- Joins two parallel base rails on the left of a training frame. The front rail runs 237.5 mm further out than the rear one; this piece crosses between them at 50 degrees to both and is welded to each.
- Both neighbours are flat-oval tube, 80 wide and 40 mm high, wall 3 mm.
- Datum: the corner where its axis meets the front rail's. Distances run along its own axis.
- A brace stands on top, centred at 95 mm, on four M10 bolts: 112 mm apart along the rail, 24 mm across. They screw into a tapped plate inside.
- At 209 mm an M10 bolt passes down to the deck, inside an 18 mm sleeve welded in from below. It needs 2 mm of float all round.
- Worst load: about 860 Nm of bending with 960 Nm of twist.
- Indoors; 1,000 a year.

Because the rail runs askew, the load twists it as much as it bends it, which calls for a closed section. The neighbours' 80 x 40 x 3 flat-oval tube in S235 also gives joints that match all round.

Twist gives 63 MPa of shear. Bending gives 121 MPa in the plain tube and about 177 MPa across a pair of brace holes; together that is about 208 MPa against 235.

The piece is sawn 310 mm long on its axis. Both ends are mitred at 25 degrees, half the turn, so the cuts are parallel and the oval faces meet. The four brace holes are 11 mm, drilled straight through. The deck bolt has a 14 mm hole in the top wall for its float and an 18.5 mm hole below, through which the sleeve goes in.

The part in OpenSCAD (millimetres):

```openscad
// Left slant rail, drawn upside down: its top faces -Y. Z runs along its axis from the front rail's corner.

$fn = 96;

RAIL_TUBE_W = 80; // flat oval
RAIL_TUBE_H = 40;
RAIL_TUBE_WALL = 3;
HALF = RAIL_TUBE_H / 2;
CLEAR_10 = 11;
FLOAT_10 = 14; // a hole for M10 that takes up the pull of a welded rail
LOOSE = 0.5;
RAIL_X = 590;
POST_X = 352.5;
SLANT = 50;
SLANT_L = (RAIL_X - POST_X) / sin(SLANT);
SLANT_BOLT_AT = 209;
DECK_SLEEVE_W = 18;
SADDLE_PITCH = [112, 24];
BRACE_AT = 95;
eps = 0.01;

module flat_oval(w, h) {
    hull()
        for (side = [-1, 1])
            translate([side * (w - h) / 2, 0])
                circle(d = h);
}

module tube() {
    translate([0, 0, -RAIL_TUBE_W])
        linear_extrude(SLANT_L + 2 * RAIL_TUBE_W)
            difference() {
                flat_oval(RAIL_TUBE_W, RAIL_TUBE_H);
                flat_oval(RAIL_TUBE_W - 2 * RAIL_TUBE_WALL, RAIL_TUBE_H - 2 * RAIL_TUBE_WALL);
            }
}

// both ends are mitred at half the slant
module mitred() {
    x = RAIL_TUBE_W;
    rise = x * tan(SLANT / 2);
    rotate([90, 0, 0])
        linear_extrude(2 * RAIL_TUBE_H, center = true)
            polygon([[-x, -rise], [x, rise], [x, SLANT_L + rise], [-x, SLANT_L - rise]]);
}

module saddle_holes() {
    for (x = [-1, 1], z = [-1, 1])
        translate([x * SADDLE_PITCH[1] / 2, 0, BRACE_AT + z * SADDLE_PITCH[0] / 2])
            rotate([90, 0, 0])
                cylinder(d = CLEAR_10, h = RAIL_TUBE_H + 2 * eps, center = true);
}

module sleeve_hole() {
    translate([0, HALF + eps, SLANT_BOLT_AT])
        rotate([90, 0, 0])
            cylinder(d = DECK_SLEEVE_W + LOOSE, h = RAIL_TUBE_WALL + 2 * eps);
}

module bolt_hole() {
    translate([0, -HALF - eps, SLANT_BOLT_AT])
        rotate([-90, 0, 0])
            cylinder(d = FLOAT_10, h = RAIL_TUBE_WALL + 2 * eps);
}

module left_slant_rail() {
    difference() {
        intersection() {
            tube();
            mitred();
        }
        saddle_holes();
        sleeve_hole();
        bolt_hole();
    }
}

left_slant_rail();
```
